Target: at least 17 m³ of pool water an hour, lifted straight up through a short duct by a motor that gives 0.22 N m at 2,800 rpm, 0.3 N m at its limit. Heights count from the end of the motor's upright 8 mm shaft. The shaft has a flat 3 mm from its axis over the last 15 mm, and an M4 thread in its end. The duct is 76 mm across and runs from -17 to +7.7 mm. A finger grid fills its mouth up to -14.2 mm, with a 16.4 mm hole in the middle. Seen from above, the shaft turns left. The water is chlorinated, up to 32 °C, and has passed a filter. The impeller must come off with a screwdriver. One goes into each cleaner, 20,000 a year.

High flow at low head calls for an axial impeller. Three blades rise 9 mm in a quarter turn, 36 mm a turn. Over 41 cm² at 2,800 rpm that would move 25 m³/h without slip. I estimate 19, to be tested.

At 74 mm across it leaves 1 mm to the duct. A nylon impeller would swell into that gap, so I mould it in glass-filled PBT. The blades taper from 2.8 mm in the middle to 0.8 mm at both edges, so that the water leaves them cleanly.

Each blade covers 90 degrees of its 120. None hides another from above, and a two-part mould opens without slides.

The hub is 15 mm across, and its foot sits in the grid's hole. A D-shaped bore takes the torque. Its draft draws the flat back by 0.14 mm toward the foot, so only about the top 3 mm bear, and the pressure peaks at their upper corner: 6 x 300 / (3 x 7) = 86 MPa. The PBT stands about 120. A screw through the 3 mm top holds it down.

The model, in FreeCAD:

```python
"""Impeller. Z is up; the shaft's end, from which heights count, lies at z = 239."""

import math
import FreeCAD as App
import Part
from FreeCAD import Vector

WALL = 3.0
IMPELLER_D, IMPELLER_Z, BLADES, BLADE_SWEEP, BLADE_RISE = 74, (224, 242), 3, 90, 9
BLADE_SECTION = (0.8, 2.2, 2.8, 2.4, 0.8)  # a blade's thickness from its trailing to its leading edge
Z = Vector(0, 0, 1)


def polar(radius, degrees, centre=(0, 0)):
    return centre[0] + radius * math.cos(math.radians(degrees)), centre[1] + radius * math.sin(math.radians(degrees))


def flatted(d, flat, a, b, lean):
    """A round bar with a flat on its +x side, from height a up to b; it narrows toward b by the draft."""
    inset = (b - a) * math.tan(math.radians(lean))
    bar = Part.makeCone(d / 2, d / 2 - inset, b - a, Vector(0, 0, a))
    corners = [(-d, a), (flat, a), (flat - inset, b), (-d, b), (-d, a)]
    side = Part.Face(Part.makePolygon([Vector(x, -d, z) for x, z in corners]))
    return bar.common(side.extrude(Vector(0, 2 * d, 0)))


def blade(r0, r1, below, above, thicknesses=(1,) * 5):
    """A helical blade between two radii, so many thicknesses below and above its middle face. Turning left, seen from above, it lifts the water."""
    wires = []
    for k, thick in enumerate(thicknesses):
        z = sum(IMPELLER_Z) / 2 + BLADE_RISE * (0.5 - k / 4)
        points = [Vector(*polar(r, BLADE_SWEEP * k / 4), z + dz * thick) for r, dz in ((r0, -below), (r1, -below), (r1, above), (r0, above))]
        wires.append(Part.makePolygon(points + points[:1]))
    return Part.makeLoft(wires, True, False, False, 8)


z0, z1 = IMPELLER_Z
mid = (z0 + z1) / 2

lower = Part.makeCone(7.4, 7.5, mid - z0, Vector(0, 0, z0))
upper = Part.makeCone(7.5, 7.4, z1 - mid, Vector(0, 0, mid))
rim = [e for e in upper.Edges if abs(e.CenterOfMass.z - z1) < 0.01]
hub = lower.fuse(upper.makeFillet(1.5, rim))

vane = blade(6, IMPELLER_D / 2, 0.5, 0.5, BLADE_SECTION)
impeller = hub.multiFuse([vane.rotated(Vector(0, 0, 0), Z, k * 360 / BLADES) for k in range(BLADES)])
impeller = impeller.cut(flatted(8.32, 3.16, z0, z1 - WALL, 0.55))
impeller = impeller.cut(Part.makeCylinder(4.4 / 2, z1 - z0, Vector(0, 0, z0)))

result = impeller
Part.show(result)
```
